In a finger joint's reducer this piece takes torque from one wheel and drives the next. Heights are from the case's parting face.

- Driven wheel: 30 teeth, module 0.3, 25° pressure angle, shift −0.4, at 5.70 mm centre distance and height 0.1 to 1.3 mm. The ratio is 3.75.
- Driving wheel: 1.2 mm thick, with a 1.65 mm hexagonal bore, its lower face at 1.5 mm.
- Bushes: 1.5 mm bore, 1.2 mm long. One ends flush with the parting face, the other begins at 2.8 mm.
- Duty: 48 mN m for short moments, both ways, up to 4,500 rpm, in grease.
- Quantity: 1,800 a year.

A ratio of 3.75 to 30 teeth means 8 teeth. At 25° a pinion below 12 teeth is undercut unless it is shifted, and 8 teeth need about +0.29. I use +0.4, which also matches the wheel's −0.4 at the given centre distance. The tips are cut back by 0.15 of the module so that they keep a land.

Pinion, hub and both journals are one piece of 16MnCr5: turned, hobbed, hardened, and ground on the journals. The hub above the teeth is a 1.63 mm hexagon with its corners turned to 1.85 mm. That is less than the 1.89 mm tooth root, so the wheel comes to rest on the pinion's end face.

The tooth load is 0.048 / 0.0012 / cos 25° = 44 N. Even on one journal alone, 1.47 mm across and with 1.0 mm of its length bearing in the bush, that is 30 MPa. There is 0.05 mm of end play at each side.

The part in build123d (millimetres):

```python
"""Second pinion. Heights are those of the joint module: the case's parting face is at z = 4.7 (GEAR_SPLIT)."""

from math import acos, cos, degrees, pi, radians, sin, tan
from build123d import *

def polar(radius, angle, about=(0, 0)):
    return about[0] + radius * cos(radians(angle)), about[1] + radius * sin(radians(angle))


GEAR_SPLIT = 4.7
SMALL_LEAD = 0.15
LOW_FLOOR = -1.4
HIGH_FLOOR = 2.3
LOW_ROOF = 6.15
HIGH_ROOF = 7.5
CLOSE_PLAY = 0.02
MODULES = (0.3, 0.3, 0.3, 0.4)
PINION_TEETH = (7, 8, 8, 9)
PRESSURE_ANGLE = 25
SHIFTS = (0.4, 0.4, 0.4, 0.35)  # plus on the pinion, minus on the wheel
TIP_CUT = 0.15  # modules, off the pinions' tips so that they keep a land
PINION_BACKLASH = 0.06
PINION_Z = ((5, 7.4), (4.75, 6.2), (2.35, 4.8), (-1.35, 2.5))
HUB_D, HUB_AF, HUB_TOP = (1.85, 1.85, 2.8), (1.65, 1.65, 2.5), (7.45, 6.1, 4.65)  # hexagons that the wheels drive
NECK_D = 2.4
JOURNAL_PLAY = 0.03
END_PLAY = 0.05
FAST_BUSH, SLOW_CASE_BUSH, SLOW_COVER_BUSH = (1.5, 3, 1.2), (2.5, 3.5, 2.2), (2, 3.5, 1.5)  # bore, outside, length
CASE_BUSHES, COVER_BUSHES = (FAST_BUSH, FAST_BUSH, SLOW_CASE_BUSH), (FAST_BUSH, FAST_BUSH, SLOW_COVER_BUSH)
BUSH_FLOORS, BUSH_ROOFS = (GEAR_SPLIT, HIGH_FLOOR, LOW_FLOOR), (HIGH_ROOF, HIGH_ROOF, LOW_ROOF)
UP = (0, 0, 1)


def level(z):
    return Plane.XY.offset(z)


def turned(outline):
    """A solid of revolution about Z from (radius, z) corners."""
    return Solid.revolve(Face(Wire.make_polygon([(r, 0, z) for r, z in outline])), 360, Axis.Z)


def slab(outline, z0, z1, mode=Mode.ADD):
    extrude(level(z0) * outline, z1 - z0, dir=UP, mode=mode)


def hexagon(across_flats):
    with BuildSketch() as sketch:
        RegularPolygon(across_flats / 2, 6, major_radius=False)
    return sketch.sketch


def discs(*circles):
    with BuildSketch() as sketch:
        for centre, radius in circles:
            with Locations(centre):
                Circle(radius)
    return sketch.sketch


def gear_outline(module, teeth, shift, backlash, cut=0):
    """Involute teeth, the first on +X."""
    pressure = radians(PRESSURE_ANGLE)
    base, root, tip = module * teeth / 2 * cos(pressure), module * (teeth / 2 - 1.25 + shift), module * (teeth / 2 + 1 + shift - cut)
    start = max(base, root)

    def half_angle(radius):
        roll = acos(min(base / radius, 1))
        return degrees((pi / 2 + 2 * shift * tan(pressure) - backlash) / teeth + tan(pressure) - pressure - tan(roll) + roll)

    edges = []
    for k in range(teeth):
        middle, step = 360 * k / teeth, 360 / teeth
        rise, fall = ([polar(r, middle + side * half_angle(r)) for r in (start, (start + tip) / 2, tip)] for side in (-1, 1))
        foot, heel, toe = (polar(root, middle + a) for a in (-half_angle(start), half_angle(start), step - half_angle(start)))
        edges += [Edge.make_three_point_arc(*rise), Edge.make_three_point_arc(rise[2], polar(tip, middle), fall[2]),
                  Edge.make_three_point_arc(*fall[::-1]), Edge.make_three_point_arc(heel, polar(root, middle + step / 2), toe)]
        if start > root:
            edges += [Edge.make_line(foot, rise[0]), Edge.make_line(fall[0], heel)]
    return Face(Wire(edges))


def pinion_outline(stage):
    return gear_outline(MODULES[stage], PINION_TEETH[stage], SHIFTS[stage], PINION_BACKLASH, TIP_CUT)


def arbor_outline(stage):
    """Two journals, and the hub for the wheel of the stage before; the slowest arbor has a neck above it. In the module's heights."""
    (low_bore, _, low_length), (high_bore, _, high_length) = CASE_BUSHES[stage - 1], COVER_BUSHES[stage - 1]
    lower, upper, hub, shoulder = (low_bore - JOURNAL_PLAY) / 2, (high_bore - JOURNAL_PLAY) / 2, HUB_D[stage - 1] / 2, HUB_TOP[stage - 1]
    low, roof = BUSH_FLOORS[stage - 1] - low_length + END_PLAY, BUSH_ROOFS[stage - 1] - END_PLAY
    neck = [(NECK_D / 2, shoulder), (NECK_D / 2, roof), (upper, roof)] if stage == 3 else [(upper, shoulder)]
    return [(0, low), (lower - SMALL_LEAD, low), (lower, low + SMALL_LEAD), (lower, PINION_Z[stage][0]), (hub, PINION_Z[stage][0]), (hub, shoulder),
            *neck, (upper, roof + high_length - SMALL_LEAD), (upper - SMALL_LEAD, roof + high_length), (0, roof + high_length)]


stage = 1

with BuildPart() as gear:
    add(turned(arbor_outline(stage)))
    slab(pinion_outline(stage), *PINION_Z[stage])
    slab(discs(((0, 0), HUB_D[stage - 1])) - hexagon(HUB_AF[stage - 1] - CLOSE_PLAY), PINION_Z[stage][1], HUB_TOP[stage - 1], Mode.SUBTRACT)

result = gear.part
```
